Female contact of a blind-mate battery plug, for plus, minus and earth alike. 24,000 are needed a year.

Positions in mm along the contact's axis, from the floor that carries its housing, positive toward the entering pin:

- Pin: 3.6 diameter, silvered copper. Fully home, its nose is at 5.0. On power pins the last 3.5 is an insulating tip, 3.3 in diameter.
- Housing: a seat 7.2 in diameter from 0 to 1.2, then a bore that is countersunk to 6.4 at the seat, narrows to 5.88 and ends at 14.5.
- Behind the floor: an insulating sleeve, 5.8 in bore and countersunk to 6.4 at the floor, ends at -12. No live metal may stand out of it.
- Wire: 6 mm² stranded, crimped.
- An open steel band, 2 wide, 0.2 thick and 5.1 in bore as fitted (4.7 when free), is available to back up the grip when the contact is warm.
- Current: 29 A, and 33 A for some seconds.
- The plug is mated by hand, so the grip must be light and sure.

The contact must spring and carry 29 A, so it is beryllium copper, turned from bar and silver plated. A 7 mm collar sits in the housing's seat. The 5.5 mm barrel runs from -12, level with the sleeve's end, to 14.4.

Two crossed saw cuts, 0.5 mm wide and 9 mm deep, make four fingers. Only their throat grips: it is 3.52 mm in bore, so a 3.6 mm pin opens each finger by 0.04 mm. Behind it the bore widens to 4.2 mm, which thins the fingers so that they bend. That is also the smallest section: 8.6 mm² after the slits, or 3.4 A/mm² at 29 A.

The drilled bore reaches down to 3.4, which leaves 1.6 mm beyond the pin's nose. A groove 2.1 mm wide near the mouth holds the steel band flush with the barrel, so it passes into the housing. The tail is drilled 3.6 mm for the strands, 8 mm deep. Beryllium copper that is hard enough for the fingers cracks or springs back in a crimp. So after hardening, and before plating, the tail alone is annealed over these 8 mm: an induction coil heats it to about 780 °C within seconds and water quenches it, while a cooled holder, from the collar on, keeps the fingers hard. The tail may then have at most 150 HV, and the fingers must keep at least 350 HV.

The part in build123d (millimetres):

```python
"""Socket contact. Four slit fingers, backed by a spring in their groove, grip the pin at their throat; the tail is crimped."""

import math
from build123d import *

WIRE_BORE = 3.6
TOWER_H = 17
TOWER_LIP = 2.5
PIN_D = 3.6
BARREL_D = 5.5
SOCKET_TAIL = 12
COLLAR_D = 7
COLLAR_T = 1.2
CRIMP_L, CRIMP_LEAD, DRILL_POINT = 8, 0.3, math.tan(math.radians(20))
SOCKET_MOUTH, SOCKET_DEPTH, SOCKET_DRILL = TOWER_H - TOWER_LIP - 0.1, 11, 3.5
THROAT_D, THROAT_L, FINGER_BORE, SLIT_W, SLIT_L = PIN_D - 0.08, 2.5, 4.2, 0.5, 9
BAND_T = 0.2
BAND_W = 2
BAND_PLAY = 0.1
BAND_BORE = BARREL_D - 2 * BAND_T
BAND_Z = SOCKET_MOUTH - 1.5


def middle(pair):
    return (pair[0] + pair[1]) / 2


def span(pair):
    return pair[1] - pair[0]


def about(centre, size):
    return (centre - size / 2, centre + size / 2)


def panes(plane, boxes, radius=0):
    """Rectangles, each given by its two ranges."""
    with BuildSketch(plane) as sketch:
        for us, vs in boxes:
            with Locations((middle(us), middle(vs))):
                if radius:
                    RectangleRounded(abs(span(us)), abs(span(vs)), radius)
                else:
                    Rectangle(abs(span(us)), abs(span(vs)))
    return sketch.sketch


def turned(profile, mode=Mode.ADD):
    """Revolves (radius, z) points about z; a third number rounds that corner."""
    with BuildSketch(Plane.XZ) as half:
        Polygon(*(corner[:2] for corner in profile), align=None)
        for r, z, radius in (corner for corner in profile if len(corner) > 2):
            fillet(half.vertices().sort_by_distance((r, z))[0], radius)
    revolve(half.sketch, Axis.Z, mode=mode)


def crimp_bore(end, inward):
    """Drilled for 6 mm2 from the end face at z = end, with a lead-in for the strands."""
    r = WIRE_BORE / 2
    depths = [(0, 0), (r + CRIMP_LEAD, 0), (r, CRIMP_LEAD), (r, CRIMP_L), (0, CRIMP_L + r * DRILL_POINT)]
    turned([(radius, end + inward * depth) for radius, depth in depths], Mode.SUBTRACT)


def socket_barrel(end, collar):
    """From a chamfered end face to the collar."""
    r = BARREL_D / 2
    return [(r - 0.2, end), (r, end + math.copysign(0.2, collar - end)), (r, collar, 0.4), (COLLAR_D / 2, collar)]


def socket_throat():
    """From the mouth inward: lead-in, throat, and the relief that lets the fingers bend."""
    throat, relief = THROAT_D / 2, FINGER_BORE / 2
    depths = [(throat + 0.35, 0), (throat, 0.6), (throat, THROAT_L), (relief, THROAT_L + 0.5), (relief, SLIT_L + 1), (SOCKET_DRILL / 2, SLIT_L + 1.3)]
    return [(r, SOCKET_MOUTH - depth) for r, depth in depths]


with BuildPart() as socket:
    r, floor = SOCKET_DRILL / 2, SOCKET_MOUTH - SOCKET_DEPTH
    turned([(0, -SOCKET_TAIL), *socket_barrel(-SOCKET_TAIL, 0), *socket_barrel(SOCKET_MOUTH, COLLAR_T)[::-1],
            *socket_throat(), (r, floor), (0, floor - r * DRILL_POINT)])
    crimp_bore(-SOCKET_TAIL, 1)  # over its depth the tail is annealed, after hardening and before plating
    revolve(panes(Plane.XZ, [((BAND_BORE / 2, COLLAR_D / 2), about(BAND_Z, BAND_W + BAND_PLAY))]), Axis.Z, mode=Mode.SUBTRACT)
    with Locations((0, 0, SOCKET_MOUTH)), PolarLocations(0, 2, angular_range=180):
        Box(COLLAR_D, SLIT_W, 2 * SLIT_L, mode=Mode.SUBTRACT)

result = socket.part
```
